- Job: surrounds the three blades of a locking C20 mains plug, holds them, and latches into the outlet.
- Datum: centre of the mouth, z toward the cord.
- Outlet: boss 28 x 20 mm enters 20 mm; room round it for 32.5 x 25.5 mm. Its face stands at z = 20 when mated.
- Notch in the outlet's -y wall, centred on x = 0: 4 mm wide, 1 mm deep, z = 13 to 19, locking edge at 19.
- Blades 6 x 2 mm, pressed in from behind, at (-6.5, -4), (6.5, -4) and (0, 4).
- Behind z = 22, keep 23 x 13.2 mm free for the terminations. Soft PVC is then moulded round the back; it won't bond, and mustn't reach the latch.
- Load: 100 N pull on the latch. A thumb releases it at 20 N or less.
- Moulds take two side slides at most.
- 200,000 a year.

The latch needs stiffness and spring in one piece, so I injection mould the shroud in PA6-GF30 V0. The cavity is 29 x 21 mm at its floor, which is 2 mm thick and grips each blade by 0.03 mm a side.

A U-shaped slit, 1.1 mm wide, frees a tongue 5 mm wide, from z = 6 to 27.5. It is rooted toward the mouth, so a pull curls it into the notch. The tooth is 0.9 mm high, ramped in front and square behind at z = 18.8. The 2.2 mm pad starts at z = 20, outside the outlet, and needs about 5 N.

A pull pushes the tongue toward its root. At 100 N the 1.35 mm root sees about 90 MPa while the tongue stays straight, but with nothing to prop it the tongue would buckle at about that load. It relies on the outlet's wall, 0.05 mm outside it, so this needs a test in the outlet.

A closed box behind the floor gives the pad room to sink and keeps PVC out; its room is cored from the mouth. Two lugs with four 2.6 mm windows key the PVC. The two side slides pierce them, and one also forms the latch.

CAD program (build123d, mm):

```python
"""Shroud."""

from functools import cache
from math import radians, tan
from build123d import *

DRAFT = 0.6
PLAY = 0.2
GRIP = 0.03
PIN_W = 6
PIN_T = 2
PIN_PITCH = 13
EARTH_OFFSET = 8
POLES = [(-PIN_PITCH / 2, -EARTH_OFFSET / 2), (PIN_PITCH / 2, -EARTH_OFFSET / 2), (0, EARTH_OFFSET / 2)]
CAVITY, CAVITY_DEPTH = (29, 21, 3), 20
SHROUD, SHROUD_L, RIM_EDGE = (32.4, 25.4, 4.5), 22, 0.3
LUG_W, LUG_T, LUG_L, LUG_Y = 21, 1.5, 5.5, 9.2  # lugs that key the body
LUG_WINDOW, LUG_WINDOW_X, LUG_WINDOW_Z = 2.6, 7.6, 24.4
LATCH_W = 5
LATCH_ROOT = 6
LATCH_END = 27.5
SLIT = 1.1
SLIT_R = 0.5
PANEL_W, PANEL_FROM, PANEL_RAMP, PANEL_TO, PANEL_Y = 10.4, 3.5, 2, 30.5, SHROUD[1] / 2
TOOTH_W, TOOTH_FROM, TOOTH_TOP, TOOTH_TO, TOOTH_H = 3.5, 14, 18.4, 18.8, 0.9
PAD_FROM, PAD_TOP, PAD_TO, PAD_H, PAD_R = CAVITY_DEPTH, 23.5, 27, 2.2, 1  # the pad stays outside the outlet, and proud when pressed
ROOM, ROOM_END, TONGUE_Y, BOX_Y = (8, 2.5, 0.4), 28.8, 11.2, 7.7  # the closed room that the tongue bends into
BLADE = (PIN_W, PIN_T, 0.3)
FROM_Y = (Align.CENTER, Align.MIN)


def grown(outline, by):
    """The outline, offset all round."""
    return outline[0] + 2 * by, outline[1] + 2 * by, outline[2] + by


def drafted(outline, at, narrow, wide):
    """A prism that widens with draft from z = narrow to z = wide, and has this outline at z = at."""
    with BuildPart() as prism:
        for z in (narrow, wide):
            with BuildSketch(Plane.XY.offset(z)):
                RectangleRounded(*grown(outline, tan(radians(DRAFT)) * (z - at if wide > narrow else at - z)))
        loft(ruled=True)
    return prism.part


def shroud_inside():
    """The cavity, and the room under the latch."""
    with BuildPart() as inside:
        add(drafted(CAVITY, CAVITY_DEPTH, CAVITY_DEPTH, 0))
        with Locations((0, ROOM[1] / 2 - TONGUE_Y)):
            add(drafted(ROOM, CAVITY_DEPTH, ROOM_END, 0))
    return inside.part


@cache
def shroud_outside(pierced=True):
    with BuildPart() as outside:
        add(drafted(SHROUD, SHROUD_L, 0, SHROUD_L))
        chamfer(outside.faces().sort_by(Axis.Z)[0].edges(), RIM_EDGE)
        with BuildSketch(Plane.XY.offset(SHROUD_L)):  # lugs
            with GridLocations(0, 2 * LUG_Y, 1, 2):
                Rectangle(LUG_W, LUG_T)
        extrude(amount=LUG_L, taper=DRAFT)
        if pierced:
            with Locations((0, 0, LUG_WINDOW_Z)), GridLocations(2 * LUG_WINDOW_X, 0, 2, 1):
                Box(LUG_WINDOW, SHROUD[1], LUG_WINDOW, mode=Mode.SUBTRACT)
        with BuildSketch(Plane.YZ):  # the latch's panel ramps up to the shroud's full height
            Polygon((RIM_EDGE - PANEL_Y, PANEL_FROM), (RIM_EDGE - PANEL_Y, PANEL_TO), (-PANEL_Y, PANEL_TO),
                    (-PANEL_Y, PANEL_FROM + PANEL_RAMP), align=None)
        extrude(amount=PANEL_W / 2, both=True)
        with Locations((0, -(PANEL_Y + BOX_Y) / 2)):  # and runs on as a box that keeps the melt out
            add(drafted((PANEL_W, PANEL_Y - BOX_Y, 0.1), SHROUD_L, PANEL_TO, SHROUD_L))
    return outside.part


def thumb_pad():
    """A ramp up to a crest whose sides are rounded."""
    with BuildPart() as pad:
        with BuildSketch(Plane.YZ) as side:
            Polygon((-PANEL_Y, PAD_FROM), (PLAY - PANEL_Y, LATCH_END), (-PANEL_Y - PAD_H, PAD_TO), (-PANEL_Y - PAD_H, PAD_TOP), align=None)
            fillet(side.vertices().group_by(Axis.X)[0], PAD_R)
        extrude(amount=LATCH_W, both=True)
        with BuildSketch():
            RectangleRounded(LATCH_W, 2 * (PANEL_Y + PAD_H), PAD_R)
        extrude(amount=PANEL_TO, mode=Mode.INTERSECT)
    return pad.part


@cache
def make_shroud():
    with BuildPart() as shroud:
        add(shroud_outside())
        add(shroud_inside(), mode=Mode.SUBTRACT)
        with BuildSketch(Plane.XZ.offset(TONGUE_Y - PLAY)) as slits:  # slits round the tongue
            with Locations((0, LATCH_ROOT)):
                Rectangle(LATCH_W + 2 * SLIT, LATCH_END + SLIT - LATCH_ROOT, align=FROM_Y)
                Rectangle(LATCH_W, LATCH_END - LATCH_ROOT, align=FROM_Y, mode=Mode.SUBTRACT)
            fillet(slits.vertices().group_by(Axis.Y)[0], SLIT_R)
        extrude(amount=PANEL_Y, mode=Mode.SUBTRACT)
        with BuildSketch(Plane.YZ):  # tooth: a ramp toward the mouth, square behind
            Polygon((-PANEL_Y, TOOTH_FROM), (-PANEL_Y, TOOTH_TO), (-PANEL_Y - TOOTH_H, TOOTH_TO), (-PANEL_Y - TOOTH_H, TOOTH_TOP), align=None)
        extrude(amount=TOOTH_W / 2, both=True)
        add(thumb_pad())
        with BuildSketch():  # the blades are pressed through the floor
            with Locations(*POLES):
                RectangleRounded(*grown(BLADE, -GRIP))
        extrude(amount=SHROUD_L, mode=Mode.SUBTRACT)
    return shroud.part


result = make_shroud()
```
